- Job: the moving piece of a robot's end stop. A nose on the turning column pushes it sideways until it meets two buffers, which end the turn.
- It slides in two facing pockets, each 40.4 mm wide and 34 deep. Heights from the lower pocket's floor: lower pocket's mouth 34, upper pocket's mouth 80, upper pocket's floor 114.
- The nose has a round end of 25 mm radius and pushes between heights 38 and 76.
- Buffers: 25 mm across, centred at heights 17 and 97, at both ends of the way. Their faces stand 194 mm apart. The piece needs at least 75 mm of travel either way from the middle.
- Load in a crash: 60 kN from each buffer, 120 kN from the nose. It must stay straight and keep sliding.
- Greased, in dusty plants.
- 800 a year.

The pocket is a straight slot, so a square bar suits it: it can't turn, and it offers the pockets and the buffers flat faces. A round pin would bear on both along narrow lines. I take 40 mm square, which leaves 0.4 mm of play in the pockets and (194 − 40) / 2 = 77 mm of travel each way. At 113 mm long it has 1 mm of play between the floors, so it cannot jam endways.

In a crash it is a short beam. With the nose's push taken at the middle, 60 kN × 40 mm = 2.4 kN m; over 40³/6 = 10,670 mm³ that is 225 N/mm². Mild steel would be at its yield point, with nothing left for the first peak of the blow. Quenched and tempered 42CrMo4 has about three times that strength and resists dents from the nose.

It needs no holes or steps. It is sawn from bright-drawn square bar, 40 h11 (39.84 to 40 mm), tumbled to take off the burrs, and blackened. Hot-rolled bar won't do: it can be more than 0.4 mm oversize, and would then not enter the pockets.

CAD program (build123d, mm):

```python
"""Stop pin."""

from build123d import *

Z = Vector(0, 0, 1)


class Sizes:
    def __init__(self, **sizes):
        self.__dict__.update(sizes)


STOP_W = 40
STOP_RAIL_T = 40
STOP_POCKET = 34
LOWER_RAIL = Sizes(z=224, back=-323, screws=-310.5, opens=Z)
UPPER_RAIL = Sizes(z=310, back=-361, screws=-344, opens=-Z)
STOP_FLOOR = LOWER_RAIL.z + STOP_RAIL_T - STOP_POCKET
STOP_PIN_L = UPPER_RAIL.z + STOP_POCKET - STOP_FLOOR - 1

with BuildPart() as pin:
    with BuildSketch() as square:
        Rectangle(STOP_W, STOP_W)
    extrude(square.sketch, STOP_PIN_L)

result = pin.part
```
